- Job: guides a hanging 2.5 t transformer core, with its cover, as it is lowered blind into a steel tank.
- Datum: the top of the skid on which the pin stands. The tank floor, 6.35 thick, lies on that skid; the joint must be oil tight.
- The core's foot has a 25 mm hole, opened to 37 mm underneath. At rest its underside is 10.4 above the datum. More 25 mm holes follow in line, up to 60.
- Ribs under the cover enter the tank's mouth while the foot is still 65 above its rest. The pin must be well inside the hole by then.
- At rest the foot needs about 3 mm of play each way.
- Free height above the datum: 180.
- Load: pushing the core 15 mm aside on 3 m slings takes about 125 N.
- Stays in transformer oil at up to 100 °C.
- 800 a year.

The hole and the play set the diameter: 25 less twice 3 is 19, so 19.05 bar fits as it comes. The foot must find the pin before it is 65 above its rest, which is 75 above the skid. I make the pin 100 long, so the tip enters with the foot still 90 up.

The top 35 tapers to 6 across. In the 37 mm mouth of the hole that tip may be 15 off centre and still go in. The full diameter reaches 65 up, past the last hole at 60, so the play at rest is the same all the way.

With 125 N at the tip and the weld at the floor's top, the root bends at 125 x 94 / 679 = 17 MPa. Plain S235 is ample and welds readily to the floor. The pin is sawn from bar and only its cone is turned.

The part in OpenSCAD (millimetres):

```openscad
// Locating pin.

$fn = 96;

locator_d = 19.05;
// so tall that the pin enters the foot before the cover's ribs enter the tank's mouth
locator_h = 100;
tip = 6;
cone = 35;

rotate_extrude()
    polygon([
        [0, 0],
        [locator_d / 2, 0],
        [locator_d / 2, locator_h - cone],
        [tip / 2, locator_h],
        [0, locator_h]
    ]);
```
